Large thin covers on an oven cabinet, of 0.8 and 1.0 mm steel sheet, bow and drum unless something stiffens them. One rib must serve all six places, 900 a year: three under the roof, two on a side hatch and one on a floor hatch. The tightest place is an opening 694 long, where the rib lies along a 1 mm seam between two half covers and must also close it, except for a few millimetres at the ends. Electrical terminals stand 20 mm from the sheets. Each rib should take a hand's push of 50 N at its middle, in dry air at about 50 °C. It must sit flat on the sheet for fixing.

The rib needs a broad flat face toward the sheet and some depth away from it. A channel folded from 1.2 mm DC01 has both: a web 40 wide lies on the sheet and two flanges stand up 12 mm. That leaves 8 mm to the terminals.

The channel has a second moment of about 860 mm⁴, against 3 mm⁴ for a 40 mm strip of the 1 mm sheet. With 50 N at mid-length it bends 50 × 680³ / (48 × 210,000 × 860) = 1.8 mm, even without the sheet's help, and the stress stays near 90 MPa.

A length of 680 leaves 7 mm at each end of the shortest opening. On the floor hatch the web reaches about 20 mm to either side of the seam. There are no holes, as the web is spot-welded to its sheet. All six are alike, so one flat pattern and two bends make them all.

The part in build123d (millimetres):

```python
"""Panel rib."""

from build123d import *

THIN = 1.2  # walls
RIB_W, RIB_H, RIB_L = 40, 12, 680


def outline(points):
    """A face from (x, y) or (x, y, corner radius) points."""
    with BuildSketch() as shape:
        Polygon(*[p[:2] for p in points], align=None)
        for x, y, radius in [p for p in points if len(p) == 3]:
            fillet(shape.vertices().sort_by_distance((x, y, 0))[0], radius)
    return shape.sketch


def prism(plane, face, span, mode=Mode.ADD):
    """Extrudes a face drawn in a main plane between two values of the third coordinate, or by a width about zero."""
    start, end = span if isinstance(span, tuple) else (-span / 2, span / 2)
    way = Vector(*map(abs, plane.z_dir))
    extrude(Pos(way * start) * (plane * face), end - start, dir=way, mode=mode)


def folded(points, t, radius=None):
    """The section of a folded sheet that lies to the left of the points; the inner radius is t unless given."""
    radius, path = radius or t, [Vector(p) for p in points]
    lefts = [(b - a).normalized().rotate(Axis.Z, 90) for a, b in zip(path, path[1:])]
    near, far = [], []
    for p, m, n in zip(path, lefts[:1] + lefts, lefts + lefts[-1:]):
        q, turn = p + (m + n) * (t / (1 + m.dot(n))), m.cross(n).Z
        bend = abs(turn) > 1e-6
        near.append((p.X, p.Y, radius + t * (turn > 0)) if bend else (p.X, p.Y))
        far.append((q.X, q.Y, radius + t * (turn < 0)) if bend else (q.X, q.Y))
    return outline(near + far[::-1])


with BuildPart() as rib:
    prism(Plane.YZ, folded([(-RIB_W / 2, RIB_H), (-RIB_W / 2, 0), (RIB_W / 2, 0), (RIB_W / 2, RIB_H)], THIN), RIB_L)

result = rib.part
```
